This part closes the fixed base of a surveying instrument from below and carries it on its mount; 3,000 a year, outdoors, IP65. Datum: the seat face and the vertical axis, up positive.

- Mount: flat seat in a 92 mm bore, 9 deep. Three feet with M5 studs, 7 long, at radius 31, at 60, 180 and 300°. A 3 mm key pin, 8 long, at radius 35, 210°, stands 3 out.
- Case above: 94 mm outside, with a 90.32 mm spigot ending at +17.5, its shoulder at +21.2 and an O-ring between. M3 threads at radius 40, at 30, 150 and 270°.
- Slip ring: 50 mm across, underside at +3, ears at +4.5, M2 threads at radius 29.5, at 90 and 270°.
- On the axis: a 10 x 1.5 mm window with 7 mm clear view.
- Motor parts hang down to +5.5 inside radius 7, +9 inside 12 and +15.5 inside 27. At 0° a bracket, from x = 19 to 40 and within y = ±14, comes down to +7.

Each foot is pulled down with 40 N.

A shallow pot with many bosses suits an A380 die casting at this volume. Seat, outside and spigot bore are then turned, because they set how the instrument stands.

The floor is 3 mm thick, which puts the slip ring at its height. Inside, the wall starts at radius 42.3 and drafts outward, clear of the motor parts. Below, the outside is 91.7 mm, loose in the 92 mm bore, since the feet do the locating. Above the mount it widens to 94.

The upper rim has a 90.4 mm bore for the spigot and its O-ring. The spigot lands on the face at 17.5, and a 0.2 gap stays outside, so only one face bears.

The foot and key pin bosses are closed on top, so their holes cannot leak. The M3 heads sink 12 mm into the underside and leave 5.5 mm of metal to clamp. M2 heads and window are recessed too. Both kinds of screw pass the sealed wall and need sealant. The casting is painted black.

The model, in FreeCAD:

```python
"""Lower case. Its seat face, the brief's datum, lies at z = 44; z points up along the vertical axis."""

import math
import FreeCAD as App
import Part
from FreeCAD import Vector


def polar(radius, *angles):
    return [(radius * math.cos(math.radians(a)), radius * math.sin(math.radians(a))) for a in angles]


def slope(angle):
    return math.tan(math.radians(angle))


UP = Vector(0, 0, 1)
CENTRE = [(0, 0)]
PITCH = {2: 0.4, 2.5: 0.45, 3: 0.5, 4: 0.7, 5: 0.8}
CLEAR = {2: 2.4, 2.5: 2.9, 3: 3.4, 4: 4.5, 5: 5.5}
SEAT_Z = 44
FOOT_ANGLES = (60, 180, 300)
BODY_TOP = 53
SEAT_R = 46
PIN_PLACES = polar(31, *FOOT_ANGLES)  # the instrument's three feet
KEY_PIN_AT, KEY_PIN_D, KEY_PIN_L, KEY_PIN_OUT = polar(35, 210), 3, 8, 3  # lets the instrument seat one way only
FLANGE_T = 4.5
STATOR_H = 6
ROTOR_H = 3
SHEET_T = 0.5
FIXED_Z = FLANGE_T + STATOR_H + ROTOR_H + 2 * SHEET_T
FIXED_T = 6.5
FIXED_END = FIXED_Z + FIXED_T
TAB_T = 4
LINK_H = 8
LINK_Z = FIXED_END + TAB_T / 2 - LINK_H / 2
AZ_MOTOR_Z = 80.5
CASE_JOINT = AZ_MOTOR_Z - LINK_Z
CASE_R = 47
CASE_LIP = 65
CASE_FLOOR = 47
CASE_SPIGOT_R = 45.2
CASE_BOLT_ANGLES = (30, 150, 270)
CASE_BOLTS, CASE_BOLT_SEAT = polar(40, *CASE_BOLT_ANGLES), 56
WINDOW_D, WINDOW_T = 10, 1.5
AZ_RING_EAR = 1.5
AZ_RING_BOLTS = polar(29.5, 90, 270)
# Like holes, all going up from the seat face: places, diameter, depth and kind (drilled, flat, reamed or tapped blind)
LOWER_CASE_HOLES = [(CASE_BOLTS, CLEAR[3], CASE_JOINT - SEAT_Z, "drilled"),
                    (CASE_BOLTS, 6, CASE_BOLT_SEAT - SEAT_Z, "flat"),
                    (PIN_PLACES, 5, 8.2, "tapped")]
AZ_RING_SEAT = SEAT_Z + 2
AZ_RING_HOLES = [(AZ_RING_BOLTS, CLEAR[2], CASE_FLOOR + AZ_RING_EAR - SEAT_Z, "drilled"),
                 (AZ_RING_BOLTS, 4.5, AZ_RING_SEAT - SEAT_Z, "flat")]
KEY_PIN_HOLE = (KEY_PIN_AT, KEY_PIN_D, KEY_PIN_L - KEY_PIN_OUT, "reamed")
WINDOW_HOLES = [(CENTRE, 7, CASE_FLOOR - SEAT_Z, "drilled"),
                (CENTRE, WINDOW_D + 0.1, WINDOW_T + 0.2, "flat")]
STOCK = 0.5  # left on die-cast faces that are machined


def chamfered(section):
    """A section's corner points, with its chamfers worked in."""
    points = []
    for before, corner, after in zip(section[-1:] + section[:-1], section, section[1:] + section[:1]):
        here = Vector(corner[0], 0, corner[1])
        if len(corner) == 2:
            points.append(here)
        else:
            for other in (before, after):
                way = Vector(other[0], 0, other[1]) - here
                way.normalize()
                points.append(here + way * corner[2])
    return points


def turned(section):
    points = chamfered(section)
    half = Part.Face(Part.makePolygon(points + points[:1]))
    return half.revolve(Vector(0, 0, 0), UP, 360)


def post(places, d, root, tip, draft):
    """Drafted bosses or pins; d is the diameter at the tip."""
    radii = (d / 2 + abs(tip - root) * slope(draft), d / 2)
    low, high = radii if tip > root else radii[::-1]
    return [Part.makeCone(low, high, abs(tip - root), Vector(x, y, min(root, tip))) for x, y in places]


def grown(box, by):
    return box[0] - by, box[1] + by, box[2] - by, box[3] + by


def oblong(box, r, z):
    """Outline of the rectangle (x0, x1, y0, y1) with corner radius r."""
    x0, x1, y0, y1 = box
    corners = [(x1 - r, y1 - r, 0), (x0 + r, y1 - r, 90), (x0 + r, y0 + r, 180), (x1 - r, y0 + r, 270)]
    arcs = [Part.makeCircle(r, Vector(x, y, z), UP, a, a + 90) for x, y, a in corners]
    edges = []
    for arc, after in zip(arcs, arcs[1:] + arcs[:1]):
        edges += [arc, Part.makeLine(arc.valueAt(arc.LastParameter), after.valueAt(after.FirstParameter))]
    return Part.Wire(edges)


def pad(box, r, root, tip, draft):
    """A drafted block; box and r are those of the tip."""
    more = abs(tip - root) * slope(draft)
    return Part.makeLoft([oblong(grown(box, more), r + more, root), oblong(box, r, tip)], True, True)


def core_hole(d, depth):
    """Diameter and depth of the drill that goes before a blind tap."""
    return d - PITCH[d], depth + 1.6 * PITCH[d]


def drill(part, *patterns):
    for places, d, depth, kind in patterns:
        sizes = [(d, depth), core_hole(d, depth)] if kind == "tapped" else [(d, depth)]
        for x, y in places:
            for size, deep in sizes:
                part = part.cut(Part.makeCylinder(size / 2, deep, Vector(x, y, SEAT_Z)))
    return part


def rim_at(part, z):
    """The edges that lie in the plane at height z, the part's lowest."""
    return [e for e in part.Edges if abs(e.CenterOfMass.z - z) < 0.01]


# The room inside the case, less the bosses that stand in it
room = post(CENTRE, 84.6, CASE_JOINT + STOCK, CASE_FLOOR, 2.7)[0]
room = room.rotated(Vector(0, 0, 0), UP, CASE_BOLT_ANGLES[0])  # puts the cone's seam inside a bolt boss
bosses = post(PIN_PLACES, 9, CASE_FLOOR, 56.5, 3)
bosses += post(AZ_RING_BOLTS, 5.5, CASE_FLOOR, CASE_FLOOR + AZ_RING_EAR, 4)
bosses += post(KEY_PIN_AT, 6.5, CASE_FLOOR, CASE_FLOOR + 5.5, 4)
bolt_boss = pad((35.6, 50, -4.4, 4.4), 4.2, CASE_FLOOR, CASE_JOINT + STOCK, 2.5)
bosses += [bolt_boss.rotated(Vector(0, 0, 0), UP, a) for a in CASE_BOLT_ANGLES]
for boss in bosses:
    room = room.cut(boss)
room = room.removeSplitter()
room = room.makeFillet(0.8, rim_at(room, CASE_FLOOR))

LOWER_CASE = [(0, SEAT_Z), (SEAT_R - 0.15, SEAT_Z, 0.6), (SEAT_R - 0.15, BODY_TOP + 0.6), (CASE_R, BODY_TOP + 1.8),
              (CASE_R, CASE_LIP, 0.2), (CASE_SPIGOT_R, CASE_LIP, 0.4), (CASE_SPIGOT_R, CASE_JOINT), (0, CASE_JOINT)]

case = turned(LOWER_CASE).cut(room)
case = drill(case, *LOWER_CASE_HOLES, *WINDOW_HOLES, *AZ_RING_HOLES, KEY_PIN_HOLE)

result = case.removeSplitter()
Part.show(result)
```
